Two posts stand at the tail of a spraying drone's frame, between a lower and an upper deck plate whose facing sides are 48 mm apart. Each is held by an M3 screw through either plate, on its centre line, 5 mm in front of the plates' rear edge. A flat panel, 2.5 mm thick, closes the tail: it lies against the plates' edges and is fixed to each post by one M3 screw at mid-height, driven from behind. The post keeps the plates apart and takes the pull of these screws, in spray and vibration. We need 400 a year.

The panel needs a flat seat level with the plates' edges. With the screws 5 mm in from that edge, a 10 mm square bar puts its rear face exactly there. A round pillar would need a flat milled on it.

So the post is a 48 mm length sawn from square 6061 bar and anodised against the spray. Each end has an M3 thread 8 mm deep in a hole drilled to 10 mm. That leaves 27 mm between the two drillings, and the cross thread for the panel passes through the middle of it without meeting either. The cross thread goes right through, so it can be tapped without a blind end. Drilling and tapping are done in one jig, and the post is the same either way up.

CAD program (CadQuery, mm):

```python
"""Panel post."""

import math
import cadquery as cq

DECK = 24
PILLAR_THREAD, PILLAR_DRILLED = 8, 10
POST = 10

# The drilled hole ends in a drill's 140 degree cone.
end_thread = (
    cq.Workplane("XZ")
    .polyline([
        (0, 0),
        (3 / 2, 0),
        (3 / 2, PILLAR_THREAD),
        (2.5 / 2, PILLAR_THREAD),
        (2.5 / 2, PILLAR_DRILLED),
        (0, PILLAR_DRILLED + 2.5 / 2 * math.tan(math.radians(20))),
    ])
    .close()
    .revolve(360, (0, 0, 0), (0, 1, 0))
)

post = (
    cq.Workplane("XY")
    .box(POST, POST, 2 * DECK, centered=(True, True, False))
    .cut(end_thread)
    .cut(end_thread.mirror("XY", (0, 0, DECK)))
    .faces(">Y")
    .workplane(origin=(0, 0, DECK))
    .hole(3)
)

result = post
```
